- One of four feet under a bench-top vacuum cabinet; 12,000 a year.
- Goes into a plain 7 mm hole through a plastic deck, nominally 4 mm thick but 4.1 to 4.3 at the holes because its inner face is drafted, from below, by hand. It must stay in when the cabinet is lifted.
- Ribs under the cabinet hang 2.5 mm below the deck's underside and mustn't touch the bench.
- Cabinets are stacked two high. The upper one's feet stand in recesses 2 mm deep, 17 mm across at the mouth and 16.4 at the floor. The ribs must then clear the lower cabinet's top.
- Worst load is about 50 N per foot, under two full cabinets.
- Dry bench, 5 to 40 °C, mild detergent. It shouldn't slide or mark.

Height comes first. The ribs need more than 2.5 mm over the bench, and more than 4.5 when the foot stands 2 deep in a recess. I make it 5, which leaves 0.5 over the lower cabinet.

The pad tapers from 16 across at the deck to 15 at the tip, so it drops into the recess with 1.4 to spare at the floor. Its edge is rounded by 1.5, which leaves a flat of about 12: 50 N on 113 mm² is 0.44 MPa, light for rubber.

A stud of 7 fills the hole. Above it a barb 8.4 across tapers to 5.6, so it squeezes through by hand and then spreads over the deck, with 0.03 to 0.2 of slack in length, as the deck's draft takes up the rest of the 0.3 I allowed. Where a thick deck meets a short neck, the rubber stretches.

EPDM grips the bench and stands detergent. The mould parts through the foot's axis, which frees the barb.

The part in build123d (millimetres):

```python
"""Foot."""

from build123d import *

FOOT_H = 5
EDGE_R = 1.5
DECK = 4
FOOT_D = 16
STUD_D, STUD_BARB, STUD_HEAD_H = 7, 0.7, 2.5
LOW = (Align.CENTER, Align.CENTER, Align.MIN)
HIGH = (Align.CENTER, Align.CENTER, Align.MAX)

with BuildPart() as foot:
    Cone(FOOT_D / 2 - 0.5, FOOT_D / 2, FOOT_H, align=HIGH)
    fillet(foot.edges().group_by(Axis.Z)[0], EDGE_R)
    Cylinder(STUD_D / 2, DECK + 0.3, align=LOW)
    with Locations((0, 0, DECK + 0.3)):
        Cone(STUD_D / 2 + STUD_BARB, STUD_D / 2 - STUD_BARB, STUD_HEAD_H, align=LOW)

result = foot.part
```
